A hand lever slides a selector rod to five places, 28 mm each way from the middle. From the lever's pivot, with x forward and z up, the rod's axis runs fore and aft at z = -132 mm. The lever works 1 mm beside the 12 mm rod, between two 24 mm collars with a 17 mm gap. A frame tube fills x = -7 to 23, z = 70 to 100. An M12 index plunger, which is also the grip, belongs at (85, 200). The pivot is a welded boss, 22 mm in diameter. A rough hand may push with 200 N against the end stop. It is exposed to mud; 200 a year.

All the motion lies in one plane, so the lever is a flat 8 mm plate, laser cut in S355 and zinc plated.

A straight lever would run into the frame tube. This one first goes forward to an elbow at (62, 40) and then up, which leaves about 14 mm at the rear end of its swing.

The lower end is a 16 mm disc in the 17 mm gap. It reaches 5 mm behind the collars' rims. Its centre lies 134.5 mm below the pivot: 2 mm under the rod's axis in the middle, and about 1 mm over it at the ends, so it stays near the axis throughout.

A 200 N push gives 200 x 217 / 134.5 = 323 N at the disc. The leg's 8 mm neck, 24 mm above it, then sees about 91 MPa. From there the leg widens to 26 mm at the pivot. The top hole is tapped for the plunger.

The model, in CadQuery:

```python
"""Spacing lever."""

import math
import cadquery as cq

REAR_D = 900
FINAL_MODULE, FINAL_TEETH = 3, (17, 68)
FINAL_CENTRES = FINAL_MODULE * sum(FINAL_TEETH) / 2
LINE_Z = REAR_D / 2 + FINAL_CENTRES  # height of the half shafts and the propeller shaft
SPACING_X = 520
HANGER_T = 8
SPACING_ANGLE = 28
SHIFT_NECK = 112
SHIFT_BALL = 16
SHIFT_PIVOT = (SPACING_X + SHIFT_NECK, 650)
SHIFT_ELBOW = (62, 40)
SHIFT_TOP = (85, 200)
PTO_Z = LINE_Z - FINAL_CENTRES * math.sin(math.radians(SPACING_ANGLE))
LEVER_BOSS = (22, 15.8)


def wrap(a, b, t):
    """A flat link of thickness t, its outline a band drawn tight round the circles a and b (x, y, r)."""
    along = math.atan2(b[1] - a[1], b[0] - a[0])
    spread = math.acos((a[2] - b[2]) / math.dist(a[:2], b[:2]))
    on = lambda c, angle: (c[0] + c[2] * math.cos(angle), c[1] + c[2] * math.sin(angle))
    return (
        cq.Workplane("XY")
        .moveTo(*on(a, along + spread))
        .threePointArc(on(a, along + math.pi), on(a, along - spread))
        .lineTo(*on(b, along - spread))
        .threePointArc(on(b, along), on(b, along + spread))
        .close()
        .extrude(t)
    )


SHIFT_DROP = SHIFT_PIVOT[1] - PTO_Z


def make_spacing_lever():
    """Drawn about the pivot as seen from the right: x forward, y up (the brief's z), and the thickness along z. Its flat disc lies between the selector rod's two collars."""
    low = -round(SHIFT_DROP) - 2.5
    arm = (
        cq.Workplane("XY")
        .polyline([(-13, 0), (-4, low + 24), (-4, low), (4, low), (4, low + 24), (13, 0)])
        .close()
        .extrude(HANGER_T)
    )
    disc = cq.Workplane("XY").center(0, low).circle(SHIFT_BALL / 2).extrude(HANGER_T)
    return (
        wrap((0, 0, 19), (*SHIFT_ELBOW, 12), HANGER_T)
        .union(wrap((*SHIFT_ELBOW, 11), (*SHIFT_TOP, 14), HANGER_T))
        .union(arm)
        .union(disc)
        .faces(">Z").workplane(origin=(0, 0, 0))
        .hole(LEVER_BOSS[0] + 0.4)
        .faces(">Z").workplane(origin=(*SHIFT_TOP, 0))
        .hole(12)
    )


result = make_spacing_lever()
```
